On top of a small gearbox, a Hall sensor has to stand still beside a turning hub. Taking the shaft's axis as origin and the gearbox's face as zero height, the face has a 22 mm pilot 2 mm high and M3 tapped holes at (±9.9, 9.9) mm, and the gearbox's barrel is 36 mm across. The sensor's housing is 13 x 9 mm, centred at y = 17.5 mm, with two M2 threads in its underside at (±3.25, 20) mm. The hub, 23.5 mm across, turns 7 mm above the face. Only the sensor's gram or so of weight and its lead load the part, and 500 are made a year.

The sensor's threads lie outside the barrel's 18 mm radius, so a flat plate that overhangs the rim lets its screws come up from below. Their 3.8 mm heads clear the barrel by about 0.4 mm.

I laser-cut it from 2.28 mm 6061-T6, anodised black. M3 cap screws on top reach 5.3 mm, which stays under the hub at 7 mm.

- **Inner edge:** an arc of 11.2 mm radius fits round the back of the pilot with 0.2 mm to spare, so the bracket slips on from above.
- **Holes:** 3.4 mm for M3 and 2.4 mm for M2.
- **Outline:** it tapers from the two gearbox screws to the sensor and ends at y = 23.5 mm, with 2 mm corner radii.

Only 1.1 mm of metal is left between each M3 hole and the arc. With a load of about a gram, that is enough.

The model, in CadQuery:

```python
"""Sensor bracket. It lies on the gearbox's face, round the back of its pilot; z = 0 is the middle of the sheet, 1.14 above that face."""

import math
import cadquery as cq

SHEET = 2.28  # 0.090 inch
M2_CLEAR = 2.4
M3_CLEAR = 3.4
GEARBOX_HOLES = 28
SENSOR_SCREW = GEARBOX_HOLES / 2 * math.sqrt(0.5)
SENSOR_SIZE = (13, 9, 8)
SENSOR_HOLES = 6.5
SENSOR_HOLES_Y = 20
BRACKET_INNER, BRACKET_EAR, BRACKET_BACK = 11.2, 3.8, 23.5


def both_sides(points):
    """An outline that is symmetric about Y, from its right half."""
    return [*points, *[(-x, y) for x, y in reversed(points)]]


half = [(SENSOR_SCREW + BRACKET_EAR, SENSOR_SCREW - BRACKET_EAR), (SENSOR_SCREW + BRACKET_EAR, SENSOR_SCREW + BRACKET_EAR), (SENSOR_SIZE[0] / 2 + 1, BRACKET_BACK)]
result = (
    cq.Workplane("XY")
    .polyline(both_sides(half))
    .close()
    .extrude(SHEET / 2, both=True)
    .edges("|Z")
    .fillet(2)
    .faces(">Z")
    .workplane(origin=(0, 0, 0))
    .hole(2 * BRACKET_INNER)
    .pushPoints([(-SENSOR_SCREW, SENSOR_SCREW), (SENSOR_SCREW, SENSOR_SCREW)])
    .hole(M3_CLEAR)
    .pushPoints([(-SENSOR_HOLES / 2, SENSOR_HOLES_Y), (SENSOR_HOLES / 2, SENSOR_HOLES_Y)])
    .hole(M2_CLEAR)
)
```
